The elevator's servo sits inside the tailplane and needs a mount there. One is used in each aircraft, 24 a year.

Datum: the hinge axis, x forward; z from the chord plane.

- Servo: shaft at x = 115, parallel to the hinge. Its case, 62 x 26 mm, reaches from x = 99 to 161 and passes through the mount. Its tabs have four holes for M4 screws at x = 94 and 166, z = ±7.
- The servo is changed through a hatch below. It opens the lower skin from x = 85 to 175, and along the hinge from 58 mm behind the face that the servo's tabs bear on to 86 mm in front of it, so both faces of the mount can be reached.
- Torque: 10 N m, 16 N m at peak. The servo's arm, 42 mm long, points down and drives a link that runs along x.
- A 6 mm plywood web stands from x = 28 to 34.
- A square beam begins at x = 179.
- Insides of the skins, which are 1.1 mm polycarbonate: z = ±13.4 at x = 34 and ±19.9 at x = 177.
- Outdoor use, with vibration.

The skins are the only large surfaces near the servo, so the mount is a rib that is bonded to both. The upper edge is glued over 143 mm, but the lower one only over the 51 mm behind the hatch; over the hatch it stays dry. At 16 N m the link pushes with 380 N, 60 mm below the upper joint. The two joints lie 33 mm apart, so the lower one takes 380 x 60 / 33 = 690 N over 51 x 4.76 mm²: 2.8 MPa. The upper one takes 310 N: 0.5 MPa.

Epoxy may hold no more than about 5 MPa on polycarbonate, so 2.8 MPa is too much for a bare edge under vibration. A fillet of thickened epoxy, 5 mm wide, must run along both faces of the lower edge behind the hatch: 690 N over 51 x 14.8 mm² is 0.9 MPa.

It is laser cut from 4.76 mm 6061-T6. Loose nuts behind it could fall into the tailplane whenever the servo is changed, so the four holes are tapped M4 in the plate itself, which plywood would not allow.

The plate runs from the web to x = 177, 2 mm short of the beam. A tenon, 12 mm high, enters the web and sets its place while the glue cures. The edges follow the skins with 0.18 mm for glue.

The window is 62.4 x 26.4 mm, 0.2 mm larger than the case all round. That leaves 4.7 mm of metal above and below its rear corners, and 2.8 mm between the window and the tapped holes, the narrowest place. A 20 mm hole lightens the part behind the servo.

The part in build123d (millimetres):

```python
"""Elevator servo plate.

Drawn flat: the origin is on the servo's shaft, 115 ahead of the hinge axis. x runs forward, y is the height
from the chord plane (the brief's z), and z runs through the plate's thickness.
"""

import math
from typing import Callable, NamedTuple
from build123d import *

BOND = 0.1  # glue line between skins and what they cover
BUTT = 0.18  # glue line where two skins meet edge to edge, and here between the plate and the skins
SLIP = 0.2  # play of a tenon or tube in its hole
PLY = 6
PLATE = 4.76
NUT_PLATE_HOLE = 6.5
ROOT_CHORD = 592
TIP_CHORD = 316
WING_DEPTH, WING_CAMBER, WING_WALL = 0.16, 0.028, 1.5
PANEL = 2590
FIN_FOOT = 30
FIN_TOP = 690
FIN_HALF = 21
TAIL_WALL = 1.2
FIN_NOSE, FIN_TAIL = (-3457, -3630), (-4011, -3980)  # at the foot and at the top
STAB_NOSE = -3563
STAB_CHORD = 356
STAB_HALF = 20
STAB_WALL = 1.1
ELEVATOR_X = -3832
ELEVATOR_END = 578
BUSH_FLANGE = 1
SPAR_AHEAD = 28
TRIM_R = 3.2
LUG_STEP = PLY / 2 + 0.3 + BUSH_FLANGE + PLATE / 2  # from a rib to its lug
COLLAR_WIDTH = 6
LINK = 115
ARM_T = 4
ARM_FACE = 20
HORN_ROOT = (-20, -2)
SERVO_X = (-16, 46)
SERVO_WIDTH = 26
SERVO_HOLES = [(x, y) for x in (-21, 51) for y in (-7, 7)]
WING_HATCH_X, TAIL_HATCH_X, HATCH_Y, HATCH_SCREW_XS = (-41, 81), (-30, 60), (-58, 86), (-18, 46)  # about the servo's shaft and its seat


def sin(degrees):
    return math.sin(math.radians(degrees))


def cos(degrees):
    return math.cos(math.radians(degrees))


def frame_at(origin, x_dir, z_dir):
    return Location(Plane(origin, x_dir, z_dir))


def spot(place, x=0, y=0, z=0):
    return (place * Pos(x, y, z)).position


def circles(d, points, mode=Mode.SUBTRACT):
    """Round holes in the sketch that is being drawn."""
    add([Face(Wire.make_circle(d / 2, Plane((x, y, 0)))) for x, y in points], mode=mode)


def oblong(x, y):
    """The rectangle within these limits."""
    return Face(Wire.make_polygon([(x[0], y[0]), (x[1], y[0]), (x[1], y[1]), (x[0], y[1])][:: 1 if (x[1] - x[0]) * (y[1] - y[0]) > 0 else -1]))


def upward(wire):
    face = Face(wire)
    return face if face.normal_at().Z > 0 else -face


def outline(points):
    return upward(Wire.make_polygon(points))


def rounded_off(face, radius):
    return face.fillet_2d(radius, face.vertices())


def flat(sketch, thickness):
    """A piece cut from sheet; its middle plane is z = 0."""
    with BuildPart() as piece:
        extrude(sketch, amount=thickness / 2, both=True)
    return piece.part


UPRIGHT = Rot(90, 0, 0)  # a flat piece stands in the XZ plane
SPANWISE = Rot(-90, 0, 0)  # z turns to y


def thickness_form(s):
    """Half the thickness of a NACA four-digit section, as a share of its largest."""
    return 10 * (0.2969 * math.sqrt(s) - 0.126 * s - 0.3516 * s**2 + 0.2843 * s**3 - 0.1036 * s**4)


def camber_form(s):
    return 1 - ((s - 0.4) / (0.4 if s < 0.4 else 0.6)) ** 2


class Foil(NamedTuple):
    nose: float
    chord: float
    half: float
    camber: float = 0

    def point(self, s, side, grow=0):
        """The point at the share s of the chord, above (1), below (-1) or midway (0), grown outward."""
        at = lambda u: Vector(self.nose - u * self.chord, self.camber * camber_form(u) + side * self.half * thickness_form(u))
        if s == 0:
            return Vector(self.nose + grow, 0)
        way = (at(s + 1e-6) - at(s - 1e-6)).normalized()
        return at(s) + Vector(way.Y, -way.X) * side * grow

    def height(self, x, side):
        return self.point((self.nose - x) / self.chord, side).Y

    def wire(self, grow=0, rear=None):
        """The outline in the XY plane: cut off square at x = rear, or else with a sharp or, if grown, round trailing edge."""
        end = 1 if rear is None else (self.nose - rear) / self.chord
        upper, lower = ([self.point(end * (1 - cos(4.5 * k)), side, grow) for k in range(21)] for side in (1, -1))
        if rear is not None:
            upper[-1], lower[-1] = Vector(rear, upper[-1].Y), Vector(rear, lower[-1].Y)
        edges = [Edge.make_spline(upper[::-1] + lower[1:], parameters=list(range(41)))]
        if rear is not None:
            edges.append(Edge.make_line(lower[-1], upper[-1]))
        elif grow:
            edges.append(Edge.make_three_point_arc(lower[-1], (self.nose - self.chord - grow, 0), upper[-1]))
        return Wire(edges)

    def rib(self, rear=None, gap=BOND):
        """The face of a rib that lies inside the skin."""
        return upward(self.wire(-gap, self.nose - 0.94 * self.chord if rear is None else rear))


def wing_foil(span):
    chord = ROOT_CHORD + (TIP_CHORD - ROOT_CHORD) * span / PANEL
    return Foil(chord / 4, chord, chord * WING_DEPTH / 2, chord * WING_CAMBER)


def fin_foil(height):
    nose, tail = (a + (b - a) * (height - FIN_FOOT) / (FIN_TOP - FIN_FOOT) for a, b in (FIN_NOSE, FIN_TAIL))
    return Foil(nose, nose - tail, FIN_HALF)


def stab_foil(y=0):
    return Foil(STAB_NOSE, STAB_CHORD, STAB_HALF)


def slot(place, length, width):
    """A slot along the x of a frame, as seen along z."""
    with BuildSketch() as sketch:
        with Locations(Pos(place.position.X, place.position.Y) * Rot(0, 0, place.orientation.Z)):
            SlotOverall(length, width)
    return sketch.face()


class Surface(NamedTuple):
    """A flap, aileron, rudder or elevator. line: the hinge's frame on its wing, fin or stabilizer, with y along the pin."""

    foil_at: Callable
    line: Location
    ends: tuple
    middle: float  # station of the middle rib; on a linked surface the horn stands there
    horn: float = None  # station of the link
    tilt: float = 0  # its trailing edge hangs so many degrees, with the camber

    def room(self, x, y, side):
        """How far the inside of the fixed skin lies above or below the hinge line."""
        p = spot(self.line, x, y)
        return self.foil_at(p.Y).height(p.X, side) - p.Z

    def radius(self, y):
        return (self.room(0, y, 1) - self.room(0, y, -1)) / 2

    def chord(self, y):
        p = spot(self.line, 0, y)
        foil = self.foil_at(p.Y)
        return p.X - foil.nose + foil.chord

    def wedge(self, y):
        return math.degrees(math.asin(self.radius(y) / self.chord(y)))

    def wire(self, y, grow=0):
        """A round nose about the pin, and two flat flanks."""
        r, c, a = self.radius(y) + grow, self.chord(y), self.wedge(y)
        touch = [Vector(-r * sin(a), side * r * cos(a)) for side in (1, -1)]
        tail = [Vector(-c - grow * sin(a), side * grow * cos(a)) if grow > 0 else Vector(-c - grow / sin(a), 0) for side in (1, -1)]
        edges = [Edge.make_line(tail[0], touch[0]), Edge.make_three_point_arc(touch[0], (r, 0), touch[1]), Edge.make_line(touch[1], tail[1])]
        return Wire(edges + [Edge.make_three_point_arc(tail[1], (-c - grow, 0), tail[0])] if grow > 0 else edges)

    def body(self, grow=0, past=0):
        return Solid.make_loft([Pos(0, y, 0) * UPRIGHT * self.wire(y, grow) for y in (self.ends[0] - past, sum(self.ends) / 2, self.ends[1] + past)])

    def ribs(self):
        return self.ends[0] + PLY / 2, self.middle, self.ends[1] - PLY / 2

    def lugs(self):
        """Station of each hinge lug, and the way to the rib beside it; the pin's collar lies between the last one and its rib."""
        first, middle, last = self.ribs()
        return [(first + LUG_STEP, -1), (middle + LUG_STEP, -1), (last - COLLAR_WIDTH - LUG_STEP, 1)]

    def twins(self):
        """Stations of the ribs on the lugs' other sides."""
        return [y - way * LUG_STEP for y, way in self.lugs()]

    def guides(self):
        """Start and end of the two tubes that lead the pin from lug to lug."""
        first, middle, last = self.twins()
        stop = self.middle - PLY / 2 if self.horn is None else self.horn - PLATE
        return [(start + PLY / 2 + BOND, end - BOND) for start, end in ((first, stop), (middle, last - PLY / 2))]

    def notches(self, side):
        """For the lugs, the key of the collar's screw, and the horn; an aileron's skins serve on both sides."""
        *lugs, last = (y for y, _ in self.lugs())
        cuts = [slot(Pos(24, y), 50, 8) for y in lugs] + [rounded_off(oblong((-5, 49), (last - 4, last + 4 + COLLAR_WIDTH)), TRIM_R)]
        if self.horn is not None and (side < 0 or self.foil_at is wing_foil):
            cuts.append(rounded_off(oblong((HORN_ROOT[0] - 4, 49), (self.horn - PLATE - 1, self.horn + 1)), TRIM_R))
        return cuts

    def servo(self):
        """The servo's frame: ahead of the horn, or else on the hinge line at the inner end."""
        return (Pos(LINK, self.horn - ARM_FACE, 0) if self.horn is not None else Pos(0, self.ends[0] - ARM_FACE, 0)) * SPANWISE

    def arm_slot(self):
        return slot(self.line * Pos(LINK, self.horn - ARM_T / 2, 0), 46, 8)

    def wall(self):
        return {wing_foil: WING_WALL, fin_foil: TAIL_WALL, stab_foil: STAB_WALL}[self.foil_at]

    def hatch(self, inset=0):
        """The opening in the lower skin through which the servo is changed."""
        (rear, front), (inner, outer) = WING_HATCH_X if self.foil_at is wing_foil else TAIL_HATCH_X, HATCH_Y
        corners = ((rear + inset, inner + inset), (front - inset, inner + inset), (front - inset, outer - inset), (rear + inset, outer - inset))
        face = outline([tuple(spot(self.line, LINK + x, self.horn - ARM_FACE + y))[:2] for x, y in corners])
        return face.fillet_2d(6 - inset, face.vertices())

    def hatch_seats(self):
        """Frames on the inside of the skin at both ends of the hatch: x points onto the hatch, z out of the skin."""
        skin, seats = lambda x, y: Vector(x, y, self.room(x, y, -1)), []
        for end, way in zip(HATCH_Y, (1, -1)):
            for x, y in ((LINK + u, self.horn - ARM_FACE + end) for u in HATCH_SCREW_XS):
                along = skin(x, y + way) - skin(x, y)
                seats.append(frame_at(skin(x, y), along, (skin(x + 1, y) - skin(x - 1, y)).cross(along) * -way))
        return seats

    def hatch_screws(self):
        return [seat * Pos(NUT_PLATE_HOLE, 0, self.wall()) for seat in self.hatch_seats()]


def halfway(ends, thickness):
    """The station of a middle rib, or horn, that makes both guides equally long."""
    return (sum(ends) - COLLAR_WIDTH - PLY + thickness) / 2 - LUG_STEP


ELEVATOR_MIDDLE = halfway((-ELEVATOR_END, ELEVATOR_END), PLATE)
ELEVATOR = Surface(stab_foil, Pos(ELEVATOR_X, 0, 0), (-ELEVATOR_END, ELEVATOR_END), ELEVATOR_MIDDLE, ELEVATOR_MIDDLE + PLY / 2)


def servo_window():
    """Opens the sketch that is being drawn for a servo."""
    add(oblong((SERVO_X[0] - SLIP, SERVO_X[1] + SLIP), (-SERVO_WIDTH / 2 - SLIP, SERVO_WIDTH / 2 + SLIP)), mode=Mode.SUBTRACT)
    circles(4, SERVO_HOLES)


def between_skins(surface, xs, ys, gap=BOND):
    """The face that fills the section between these limits of the hinge's frame, with x counted from the servo's shaft."""
    shaft, stations = surface.servo().position.X, [xs[0] + (xs[1] - xs[0]) * k / 6 for k in range(7)]
    upper, lower = ([(x - shaft, side * (min(side * surface.room(x, y, side) for y in ys) - gap)) for x in stations] for side in (1, -1))
    return upward(Wire([Edge.make_spline(upper), Edge.make_line(upper[-1], lower[-1]), Edge.make_spline(lower[::-1]), Edge.make_line(lower[0], upper[0])]))


surface = ELEVATOR
gap = BUTT

back, seat = SPAR_AHEAD + PLY, surface.servo().position.Y
with BuildSketch() as plate:
    add([between_skins(surface, (back, LINK + 62), (seat - PLATE, seat), gap), oblong((SPAR_AHEAD - LINK, back - LINK), (-6, 6))])
    servo_window()
    circles(20, [((back - LINK + SERVO_X[0] - 10) / 2, 0)])

result = flat(plate.sketch, PLATE)
```
